Where a robot's main joints bolt to their reducers, a round recess centres each reducer's output, with 0.12 mm of play on the diameter. What is missing is its angle, so that a joint taken apart goes back at the same zero. The piece you design gives that angle and nothing else; the screws carry the torque.

Take the joint face as datum. The casting, iron in one case and aluminium in two, has a reamed 8 mm hole, 11 mm deep. The reducer has an 8 mm hole, 10 mm deep. Both lie 75 mm from the joint's centre, or 55 mm on the small joint, but these distances may differ by 0.03 mm. The joint must close by hand, since no pressing force may pass through the reducer's bearings. Three joints a robot make 600 pieces a year.

A full round pin would fight the recess for the centre: it gives only 0.01 mm each way, so with distances that differ by 0.03 mm it would hold the output at least 0.02 mm off the middle. So I relieve the head to a diamond: two lands, 2 mm wide, touch the hole only across the line to the joint's centre. With 0.02 mm of play, the distances may then differ by 8 × 0.02 / (2 × 2) = 0.04 mm.

The two ends have different fits. The foot, 8.02 mm, is pressed 11 mm into the casting beforehand. The head, 7.98 mm, stands out 9 mm and slides into the reducer, so the bearings see no press. Its play of 0.02 mm at 55 mm is about 0.02°, but the recess's play adds to it: a joint that is put back may stand up to (0.02 + 0.12) / 55 rad, or 0.15°, from its old angle. So the pin alone does not bring back the same zero; once the screws are tight, the zero must be set again with the joint's 4 mm mastering feeler.

Narrow lands wear, so the pin is 42CrMo4, turned, relieved on the mill, hardened and then ground. A 0.5 mm radius at the root of the flats avoids a sharp notch, and small chamfers lead both ends in. The lands must stand square to the line to the centre when the pin is pressed.

CAD program (CadQuery, mm):

```python
"""Carrier diamond pin. Its foot ends at z = 0 and the joint face lies at z = 11; above it, the head enters the reducer's output, the carrier."""

import math
import cadquery as cq

LEAD_IN = 0.5
EASE = 0.02
DIAMOND_ANGLE = 30
DIAMOND_ROOT = 0.5

# pressed home in the casting, it slides into the carrier, so no press loads the reducer's bearings
d, length, land = 8, 20, 2
seat, tight = 11, 0.02  # seat: its pressed length, so much tight, p6
play = EASE
edge = 0.3


def diamond_profile():
    """Outside of the turned pin as (radius, height), with a lead-in at each end."""
    foot, head = (d + tight) / 2, (d - play) / 2
    return [
        (foot - edge, 0),
        (foot, edge),
        (foot, seat - LEAD_IN),
        (head, seat),
        (head, length - edge),
        (head - edge, length),
    ]


def diamond_flats():
    """The rhombus that leaves a land on each side of a pin's head, toward +y and -y."""
    slope = math.tan(math.radians(DIAMOND_ANGLE))
    tip = (math.sqrt(d ** 2 - land ** 2) + land / slope) / 2
    return [(tip * slope, 0), (0, tip), (-tip * slope, 0), (0, -tip)]


root = seat - DIAMOND_ROOT

turned = (
    cq.Workplane("XZ")
    .polyline([(0, 0), *diamond_profile(), (0, length)])
    .close()
    .revolve(360, (0, 0, 0), (0, 1, 0))
)

rhombus = (
    cq.Workplane("XY", origin=(0, 0, root))
    .polyline(diamond_flats())
    .close()
    .extrude(length)
)

result = (
    cq.Workplane("XY")
    .circle(d)
    .extrude(root)
    .union(rhombus)
    .edges("%LINE and #Z")
    .edges("<Z")
    .fillet(DIAMOND_ROOT)
    .intersect(turned)
)
```
